Six of these close the sides of a drone's electronics bay, between two 3 mm plates whose facing sides are 50 mm apart. Each plate has two slots per side, centred 24 mm either side of the middle, 3.3 mm wide with a 16 mm straight length. The arm fairings leave about 113 mm between them. Measured from the middle of the wall, some walls carry a 6 mm round post for a cover screw, 11 mm up, and one carries an antenna jack that needs a 6.5 mm hole, 18 mm to the left (looking outward) and 6 mm up. Battery wiring at 44 V runs close behind. The loads are small, but mass counts. We need 1,800 a year, and any wall should fit any side.

The wall only closes the bay and carries a post or a light antenna, so I choose 3 mm phenolic laminate: it is about half the weight of aluminium and insulates if a 44 V lead chafes. It is routed flat from sheet, with no bends and no tool to pay for.

The body is 106 × 50 mm, which leaves more than 3 mm to the fairing at each end. Two 16 mm tabs on each long edge stand out 3 mm, the full thickness of the plates. They drop into the slots with 0.3 mm of play across, so the plates trap the wall and it needs no screws. A round relief of 4 mm diameter beside each tab's root clears the corner that a cutter would leave, so the edge seats flat on the plate.

Every wall gets both holes, 6.1 mm for the post and 6.5 mm for the jack. That keeps all six alike, and the unused holes vent the bay.

CAD program (CadQuery, mm):

```python
"""Side wall."""

import cadquery as cq

ARM_Z = 634
SHEET, ROOT_H = 3, 50
WALL_LENGTH = 106
TAB_AT = 24
TAB_LENGTH = 16
JACK_SIDE, JACK_Z, JACK_HOLE = 18, 640, 6.5
CANOPY_SCREW_Z = 645
CANOPY_POST_D = 6

RELIEFS = [
    (tab + side * (TAB_LENGTH + 4) / 2, end * ROOT_H / 2)
    for tab in (-TAB_AT, TAB_AT)
    for side in (-1, 1)
    for end in (-1, 1)
]

wall = (
    cq.Workplane("XY")
    .rect(WALL_LENGTH, ROOT_H)
    .extrude(SHEET)
    .rarray(2 * TAB_AT, 1, 2, 1)
    .rect(TAB_LENGTH, ROOT_H + 2 * SHEET)
    .extrude(SHEET)
    .pushPoints(RELIEFS)
    .circle(2)
    .cutBlind(SHEET)  # reliefs at the tabs' roots
    .pushPoints([(0, CANOPY_SCREW_Z - ARM_Z)])
    .circle((CANOPY_POST_D + 0.1) / 2)
    .cutBlind(SHEET)
    .pushPoints([(JACK_SIDE, JACK_Z - ARM_Z)])
    .circle(JACK_HOLE / 2)
    .cutBlind(SHEET)
)

result = wall
```
